Two circuit boards lie one above the other in an inverter, and their common minus has to cross between them. Two of these conductors share the job. Heights are from the top of a brass terminal on the lower board.

- The terminal's top is 12 × 12 mm, with an M5 thread in its middle.
- The upper board's top lies at height 62.4; the board is 2.4 mm thick. The conductor is soldered into it, and comes out with it once a fastener is undone from above.
- Together they carry 176 A. The density stays below 2.5 A/mm².
- The contact pressure must not depend on board laminate, which creeps.
- The two axes are 17 mm apart. A film round them leaves 9 mm free from each axis.
- 8,000 a year.

Each conductor carries 88 A and has to be clamped from above, so I make it a tube with the fastener inside. A 10 mm shank with a 6 mm bore has 50 mm² of copper: 1.75 A/mm². The bore passes a long M5 screw into the terminal.

On top is a head, 12 mm across and 6 mm high. Its underside rests on the upper board at 62.4 mm, where it is soldered. The screw presses on the head's top face, and the force goes straight down the copper to the foot. No laminate lies in between.

The foot meets the terminal on a ring of about 41 mm², after a 0.3 mm chamfer that also helps it into the board's hole. The head's top edge is chamfered likewise.

It is turned from drawn copper tube, whose bore stays as drawn. Both ends are faced, because they are contact and clamping faces, and the whole is tinned for soldering.

The part in build123d (millimetres):

```python
"""Minus pillar. Its head is soldered into the DC board, and a long screw through it presses its foot on a terminal of the power board."""

from build123d import *

BACK_X = 105
MODULE = (62, 122, 17)
MODULE_DOME = 1
POWER_T = 2
UPPER_T = 2.4
PILLAR_D, PILLAR_BORE, PILLAR_HEAD, PILLAR_CHAMFER = 10, 6, (12, 6), 0.3  # the head across and high
POWER_X = BACK_X + MODULE[2] + MODULE_DOME
POST_L = 60
UPPER_STANDOFF = 12
TERMINAL = 12
CARRIER_X = POWER_X + POWER_T + POST_L
UPPER_X = CARRIER_X + UPPER_STANDOFF
POWER_TOP = POWER_X + POWER_T
UPPER_TOP = UPPER_X + UPPER_T
PILLAR_L = UPPER_TOP - POWER_TOP - TERMINAL
UP = (Align.CENTER, Align.CENTER, Align.MIN)

with BuildPart() as pillar:
    Cylinder(PILLAR_D / 2, PILLAR_L, align=UP)
    with Locations((0, 0, PILLAR_L)):
        Cylinder(PILLAR_HEAD[0] / 2, PILLAR_HEAD[1], align=UP)
    ends = pillar.edges().filter_by(GeomType.CIRCLE).group_by(Axis.Z)
    chamfer(ends[0] + ends[-1], PILLAR_CHAMFER)
    Hole(PILLAR_BORE / 2)

result = pillar.part
```
